A climbing robot's rear foot has a rigid flat sole, and it sticks to the wall with a thin adhesive sheet. The two are never quite parallel. A soft layer between them must let the whole sheet settle on the wall.

- Sole: 36 × 16 mm with 1 mm corner radii.
- Adhesive sheet: clear silicone, 1 mm thick, 37 × 17 mm.
- Distance from sole to sheet: 2.5 mm, which the layer fills.
- Load: 1.4 N along the wall, and as much again in pull at worst.
- It must give easily under a light press, and lose its grip on neither neighbour when the heel is peeled up.
- Use: indoors, on clean glass or painted panels.
- Quantity: four a year, without production tooling.

A solid 2.5 mm pad would be stiff, since rubber trapped between two faces can hardly bulge. I split the thickness instead: a 1 mm backing that covers the whole sole, and 1.5 mm posts that can lean and shorten one by one.

The posts are 1 mm square at 3 mm pitch, in 12 rows of five. Their 60 mm² is about a tenth of the sole's area, so the layer is far softer than a solid one. The sheet bridges gaps of 2 mm between them. Sharing 1.4 N, the posts see 1.4 / 60 = 0.023 MPa, in shear and in pull alike.

Silicone suits both neighbours: silicone sealant bonds the posts to the silicone sheet, and the full-size backing gives the sole the largest possible joint. The layer is cast and cured in a simple two-plate mould. All posts point one way and stand wholly inside the outline, so it can be peeled straight out.

CAD program (FreeCAD, mm):

```python
"""Square post layer."""

import math

import FreeCAD as App
import Part
from FreeCAD import Vector

CORNER_R = 1
POST_H = 1.5
BACKING_T = 1
POST, POST_PITCH = 1, 3
SQUARE_W, SQUARE_X, SQUARE_HEEL = 16, 6.5, -29.5  # the rear sole's width and its two ends


def sole_outline():
    """A sole seen from the wall, the ankle's axis on y and the toe toward +x."""
    x0, x1 = SQUARE_HEEL, SQUARE_X
    y0, y1 = -SQUARE_W / 2, SQUARE_W / 2
    r = CORNER_R
    m = r * (1 - math.sqrt(0.5))
    edges = [
        Part.LineSegment(Vector(x0 + r, y0, 0), Vector(x1 - r, y0, 0)),
        Part.Arc(Vector(x1 - r, y0, 0), Vector(x1 - m, y0 + m, 0), Vector(x1, y0 + r, 0)),
        Part.LineSegment(Vector(x1, y0 + r, 0), Vector(x1, y1 - r, 0)),
        Part.Arc(Vector(x1, y1 - r, 0), Vector(x1 - m, y1 - m, 0), Vector(x1 - r, y1, 0)),
        Part.LineSegment(Vector(x1 - r, y1, 0), Vector(x0 + r, y1, 0)),
        Part.Arc(Vector(x0 + r, y1, 0), Vector(x0 + m, y1 - m, 0), Vector(x0, y1 - r, 0)),
        Part.LineSegment(Vector(x0, y1 - r, 0), Vector(x0, y0 + r, 0)),
        Part.Arc(Vector(x0, y0 + r, 0), Vector(x0 + m, y0 + m, 0), Vector(x0 + r, y0, 0)),
    ]
    return Part.Face(Part.Wire([e.toShape() for e in edges]))


def post_places():
    """The posts that stand wholly on a sole."""
    rim = POST * 0.8
    rows, first = 5, SQUARE_HEEL + POST_PITCH / 2
    grid = [(first + POST_PITCH * i, (j - (rows - 1) / 2) * POST_PITCH) for i in range(15) for j in range(rows)]
    return [
        (x, y)
        for x, y in grid
        if SQUARE_HEEL + rim < x < SQUARE_X - rim and abs(y) < SQUARE_W / 2 - rim
    ]


backing = sole_outline().extrude(Vector(0, 0, -BACKING_T))
posts = [
    Part.makeBox(POST, POST, POST_H, Vector(x - POST / 2, y - POST / 2, -BACKING_T - POST_H))
    for x, y in post_places()
]
layer = backing.fuse(posts).removeSplitter()

result = layer
Part.show(result)
```
